- Stiffens the corner where a boat frame's cross beam meets its side rail, against the wheel's pull.
- Datum: the top of the inner corner. The beam's front face runs inward from it, the rail's inner face runs outward along the boat for 200 mm. Both are 150 mm high and square to each other.
- Below the rail, from 100 to 200 mm out, a post continues the rail's inner face downward.
- A bolted bracket takes up the beam's face from 505 mm inward.
- Load: at peak torque a wheel pulls 12.7 kN along the boat, 742 mm outside the rail's middle. That bends the corner in plan by 9.4 kN m.
- Wet slurry settles on every ledge.
- 80 a year of this hand.

A diagonal stiffens the corner without filling it. It is laser cut from 5 mm S355 and bent once, so web and roof are one piece, welded in and painted.

The upright web runs from 368 mm along the beam to 185 mm along the rail, well short of the bracket. Its line passes 165 mm from the corner, so if it took the whole moment it would carry 9.4 / 0.165 = 57 kN. At the narrow end the bend's relief takes the web's upper corner, and only 39 mm of its depth meets the beam. There that is about 290 MPa, four fifths of yield.

Toward the rail the web deepens, and its edge there is 178 mm long. The upper 81 mm meet the rail; the other 97 mm reach below it and so tie in the post as well.

The roof closes the triangle and stiffens the web's upper edge. Its upper face starts 8 mm below the corner's top and falls outward, so slurry runs off. The inside bend radius is 8 mm.

The model, in OpenSCAD:

```openscad
// Gusset right. Its origin is the top of the corner between rail and beam.

$fn = 96;
eps = 0.01;

RAIL = [100, 150, 6];
RAIL_X = 680;
INNER = RAIL_X - RAIL[0] / 2;
GUSSET_T = 5;
GUSSET_TIP = 262;
BEND_R = 8;  // inside

// Corners of the flats, on the skin inside the bend
tip = [GUSSET_TIP - INNER, 0, -72];
shoulder = [0, 185, -58];
heel = [0, 185, -247];
toe = [GUSSET_TIP - INNER, 0, -136];
corner = [0, 0, -13];

function unit(v) = v / norm(v);

// The bend runs from tip to shoulder, between the normals of the two flats
run = shoulder - tip;
line = unit(run);
first = unit(cross(run, toe - tip));
second = unit(cross(corner - tip, run));
angle = acos(first * second);
setback = BEND_R * tan(angle / 2);

// A corner on its flat: x along the bend, y away from the bend's edge
function on_flat(p, inward) = [(p - tip) * line, (p - tip) * inward - setback];
function on_web(p) = on_flat(p, cross(first, line));
function on_top(p) = on_flat(p, cross(line, second));

// Where the side from a to b meets the bend's edge
function meet(a, b) = a + (b - a) * a[1] / (a[1] - b[1]);

// The bend is as long as the top flat is wide there
start = meet(on_top(tip), on_top(corner))[0];
end = meet(on_top(shoulder), on_top(corner))[0];

// The web's side is cut back to the bend's end
function relief(a, b, x) =
    let (cut = meet(a, b))
    cut + unit(b - cut) * (1.5 * norm(cut - [x, 0]) + 1);

// A flat with a narrow tab that runs into the bend
module flat(points) {
    linear_extrude(GUSSET_T)
        polygon(concat(
            [[start, 0], [start, -eps], [end, -eps], [end, 0]],
            points
        ));
}

module web() {
    translate([0, 0, BEND_R])
        flat([
            relief(on_web(shoulder), on_web(heel), end),
            on_web(heel),
            on_web(toe),
            relief(on_web(tip), on_web(toe), start)
        ]);
}

module top() {
    rotate([angle, 0, 0])
        translate([0, 0, BEND_R])
            mirror([0, 1, 0])
                flat([on_top(corner)]);
}

module bend() {
    rotate([90, 0, 90])
        rotate(90)
            rotate_extrude(angle = angle)
                polygon([
                    [BEND_R, start],
                    [BEND_R + GUSSET_T, start],
                    [BEND_R + GUSSET_T, end],
                    [BEND_R, end]
                ]);
}

translate(tip)
    rotate([-90, -asin(line[2]), atan2(run[1], run[0])])
        translate([0, setback, -BEND_R])
            union() {
                web();
                top();
                bend();
            }
```
